The power switch of a small flying toy sits inside its body, and a child has to work it from outside with a fingernail. The switch hangs under a circuit board. Its knob is 1.3 mm wide and 0.8 mm high, centred 0.7 mm below the board, sticks 1.5 mm out of the switch's face and travels 1.5 mm sideways.

From that face the body's curved wall runs from 2.2 to 3.3 mm out; its inside has a radius of 15.6 mm. The opening in it is 4.2 mm wide at its floor, 2.0 mm below the board, and 4.4 mm wide near the board. It is open at the top to let the piece in; a tongue on the lid then closes it down to the level of the board's underside. Dirt and fingers should not get through the opening in either position. The piece is fitted to the switch before the board goes into the body from above. We'll need 500,000 a year.

A fork on the knob is enough, since the wall will keep the piece from coming off. I make it in ABS, 1.6 mm thick, which leaves 0.2 mm to the board above and 0.2 mm to the opening's floor below.

The fork is a slot 1.25 mm wide, so it grips the 1.3 mm knob and has no lost motion. It opens toward the board and the switch, and a plain two-part mould can form it.

Inside the wall the body widens to a shield of 6.2 mm with a curved front that follows the wall. At either end of the travel the shield still reaches 2.35 mm to the short side, against 2.2 mm for half the opening, so the hole stays shut across its width. Above and below the shield a slit of 0.2 mm remains, which stops fingers and grit but lets fine dust in, so as drawn the piece does not yet keep dirt out. The shield must reach 0.4 mm further down behind the wall. The lid's tongue must also come 0.4 mm further down in front of the shield, and the grip's top must drop by as much to pass under it. The shield then overlaps the opening's edges by 0.2 mm above and below too. The grip is 2 mm wide and stands 1.5 mm out of the wall. With 0.75 mm of travel each way it stays clear of the opening's sides.

CAD program (build123d, mm):

```python
"""Switch slider. Takes the switch's knob in its fork and reaches through the opening in the body's wall, which its shield covers from within.

The origin lies on the axis of the body's round wall, 13.4 mm behind the switch's face and 16.6 mm below the board's underside; x points outward, z up to the board.
"""

from build123d import *

DRAFT = 1
PRESS = 0.05  # a moulded seat is so much under the bought part that it grips
BOARD_Z = 16.6
SWITCH_R = 12.1
SWITCH_SIZE = (2.6, 6.7, 1.4)
KNOB_L, KNOB_W, KNOB_H = 1.5, 1.3, 0.8
SLIDER_R, SLIDER_W, SLIDER_Z, SLIDER_PLAY = 15.3, 6.2, (14.8, 16.4), 0.2
GRIP_W = 2
GRIP_OUT = 18.2


def facing_down(z):
    return Plane((0, 0, z), x_dir=(1, 0, 0), z_dir=(0, 0, -1))


def rib(x0, x1, w, z0, z1, draft=DRAFT):
    """A rib along x from its root at z0, where it is w wide, to z1; drafted all round."""
    with BuildPart() as solid:
        with BuildSketch(Plane.XY.offset(z0) if z1 > z0 else facing_down(z0)):
            with Locations(((x0 + x1) / 2, 0)):
                Rectangle(x1 - x0, w)
        extrude(amount=abs(z1 - z0), taper=draft)
    return solid.part


low, high = SLIDER_Z
face = SWITCH_R + SWITCH_SIZE[0] / 2
with BuildPart() as slider:
    with BuildSketch(Plane.XY.offset(low)):
        Circle(SLIDER_R)
        with Locations((face + SLIDER_PLAY, 0)):
            Rectangle(GRIP_OUT, SLIDER_W, align=(Align.MIN, Align.CENTER), mode=Mode.INTERSECT)
        with Locations((GRIP_OUT, 0)):
            RectangleRounded(GRIP_OUT - face - 1, GRIP_W, 0.4, align=(Align.MAX, Align.CENTER))
    extrude(amount=high - low)
    add(rib(face, face + KNOB_L + 0.1, KNOB_W - PRESS, high, BOARD_Z - (SWITCH_SIZE[2] + KNOB_H) / 2, 0), mode=Mode.SUBTRACT)

result = slider.part
```
